- Goes between a bearing box's machined foot and the welded saddle that it is bolted to, on a cart's drive axle.
- The saddle is not machined after welding. This part must make up its errors, in height and in angle, so that the wheel runs true.
- Datum: the foot's upper end and its middle line. The foot is 240 long and 100 wide.
- Two M20 bolts pass through, 125 and 195 mm down, both 30 mm to one side of the middle.
- Nominal gap between foot and saddle: 4 mm.
- Load: at worst a box is pushed up with 104 kN and along the cart with 30 kN, on two feet at 45 degrees.
- 160 a year, each fitted to its own place.

Machining a saddle on a frame this size needs a very large mill; grinding a small plate does not. So the correction goes into this loose piece.

It covers the whole foot, 240 x 100. The harder pressed foot takes (104 + 30) / √2 = 95 kN, which over the area left by the holes is about 4 N/mm², so plain S235 is ample.

The blank is laser-cut with its two 22 mm holes from plate a millimetre over size. Both faces are then ground to suit the measured saddle, flat or tapered, to 4 mm nominal. A taper of 1 mm over the length turns the foot by 0.24 degrees. The faces stay bare and oiled, because paint would creep under the bolts' clamp and undo the fit.

CAD program (build123d, mm):

```python
"""Saddle liner. Ground to suit its saddle as welded, flat or tapered, to seat the foot and set the wheel's toe and camber.

The origin is on the foot's middle line, 40 below its upper end and halfway through the thickness; x runs up the foot, y toward the bolts' side."""

from build123d import *

SEAT, LINER_T = 160, 4  # from the drive axle to each foot of its boxes; the liner on that foot
SADDLE_BOLTS, SADDLE_BOLT_OUT = (245, 315), 30  # down each foot from where both feet's planes meet; out from the foot's middle line
BOX_W = 100
FOOT_L = 360
FOOT_FROM = 120
CLEAR = {3: 3.4, 4: 4.5, 5: 5.5, 6: 6.6, 8: 9, 10: 11, 12: 13.5, 14: 15.5, 16: 17.5, 20: 22}

with BuildPart() as liner:
    with BuildSketch():
        with Locations((SEAT - FOOT_L, 0)):
            Rectangle(FOOT_L - FOOT_FROM, BOX_W, align=(Align.MIN, Align.CENTER))
        with Locations(*[(SEAT - down, SADDLE_BOLT_OUT) for down in SADDLE_BOLTS]):
            Circle(CLEAR[20] / 2, mode=Mode.SUBTRACT)
    extrude(amount=LINER_T / 2, both=True)

result = liner.part
```
